Eight spring contacts of one RJ45 socket must be held as a set, so that they can be slid into the socket from behind and then soldered to the board below. Taking heights from the board and depths from the panel's front, the socket offers two grooves, 11.6 apart at their bottoms and 0.9 high, from height 0.8 and depth 11 to 17.5, in ledges 10 apart; an earthed metal sheet closes the rear at 17.7. The contacts' tails, 0.6 x 0.4 with small barbs, go down at 1.02 pitch, alternately at depths 13.6 and 15.6; from there their legs run forwards, sloping down at 10 degrees from heights of 2.7 and 3.0, and all eight should spring alike. The yearly number is 320,000.

The set needs a stiff insulating plate with close holes, so this is a straight-pull moulding in glass-filled, flame-retardant PBT. The plate is 0.9 thick and 11.68 wide, a press fit of 0.08 in the grooves, with its leading corners chamfered.

The tail holes are 0.56 x 0.36, 0.04 under the tail each way, with funnels 0.15 wide to guide the tails in; the barbs hold them. The plate stays 0.8 above the board, clear of the solder joints, and a foot at its front edge rests on the board ahead of both rows.

The rear contacts have legs 2 longer and would be softer. Small beds rise under them at depth 13.4, close to where the front contacts turn down, so all eight bend over nearly the same length. A rear wall 1.1 thick rises to height 3.8 and stands between the contacts and the earthed sheet.

CAD program (FreeCAD, mm):

```python
"""Contact carrier. Z = 0 is the plate's underside, 0.8 above the board; CONTACT_Z, CARRIER_Z and leg_z count from the board."""

from math import radians, tan

import FreeCAD as App
import Part
from FreeCAD import Vector

DRAFT = 0.5
JACK_Y = 17.5
PIN_PITCH = 1.02
PIN_X = {n: (4.5 - n) * PIN_PITCH for n in range(1, 9)}
LEDGE_GAP = 10
CONTACT_T = 0.4
CONTACT_W = 0.6
CONTACT_FRONT = 2.9
CONTACT_Z = 0.8
CONTACT_SLOPE = 10
SHORT_Y, LONG_Y = 13.6, 15.6
PINS = {n: (x, LONG_Y if n % 2 else SHORT_Y) for n, x in PIN_X.items()}
CARRIER_W, CARRIER_T, CARRIER_Y, CARRIER_Z = 11.6, 0.9, 11, 0.8  # it stands clear of the solder joints
CARRIER_RIB, CARRIER_WALL, CARRIER_PLAY = 1.1, 3, 0.3  # a foot in front, a wall behind
BED_W, BED_L, BED_Y = 0.8, 1, 13.4  # beds under the long legs make them as stiff as the short ones
TIGHT = 0.04
FUNNEL = 0.15


def leg_z(y):
    """The height of a contact's sloping leg, on its middle line."""
    return CONTACT_Z + (y - CONTACT_FRONT) * tan(radians(CONTACT_SLOPE))


side = CARRIER_W / 2 + TIGHT
outline = Part.makePolygon([
    Vector(-side + 0.5, CARRIER_Y, 0),
    Vector(side - 0.5, CARRIER_Y, 0),
    Vector(side, CARRIER_Y + 0.5, 0),
    Vector(side, JACK_Y, 0),
    Vector(-side, JACK_Y, 0),
    Vector(-side, CARRIER_Y + 0.5, 0),
    Vector(-side + 0.5, CARRIER_Y, 0),
])
carrier = Part.Face(outline).extrude(Vector(0, 0, CARRIER_T))

ribs = []
for y, height in ((CARRIER_Y, -CARRIER_Z), (JACK_Y - CARRIER_RIB, CARRIER_WALL)):  # foot and rear wall
    dx, dz = (LEDGE_GAP - CARRIER_PLAY) / 2, CARRIER_RIB / 2
    inset = abs(height) * tan(radians(DRAFT))
    rib = Part.makeWedge(
        -dx, 0, -dz, -dz + inset, -dx + inset,
        dx, abs(height), dz, dz - inset, dx - inset,
    )
    # the wedge narrows along +Y: turn it up or down
    rib.rotate(Vector(0, 0, 0), Vector(1, 0, 0), 90 if height > 0 else -90)
    rib.translate(Vector(0, y + CARRIER_RIB / 2, 0))
    ribs.append(rib)

bed_height = leg_z(BED_Y) - CONTACT_T / 2 - CARRIER_Z
beds = [
    Part.makeBox(BED_W, BED_L, bed_height, Vector(x - BED_W / 2, BED_Y, 0))
    for x, y in PINS.values()
    if y == LONG_Y
]

slot_w, slot_t = CONTACT_W - TIGHT, CONTACT_T - TIGHT
slots = [
    Part.makeBox(slot_w, slot_t, CARRIER_T, Vector(x - slot_w / 2, y - slot_t / 2, 0))
    for x, y in PINS.values()
]

carrier = carrier.fuse(ribs + beds).cut(slots).removeSplitter()
funnel_edges = [
    edge
    for edge in carrier.Edges
    if abs(edge.CenterOfMass.z - CARRIER_T) < 1e-4 and edge.Length < CONTACT_W
]
carrier = carrier.makeChamfer(FUNNEL, funnel_edges)

result = carrier
Part.show(result)
```
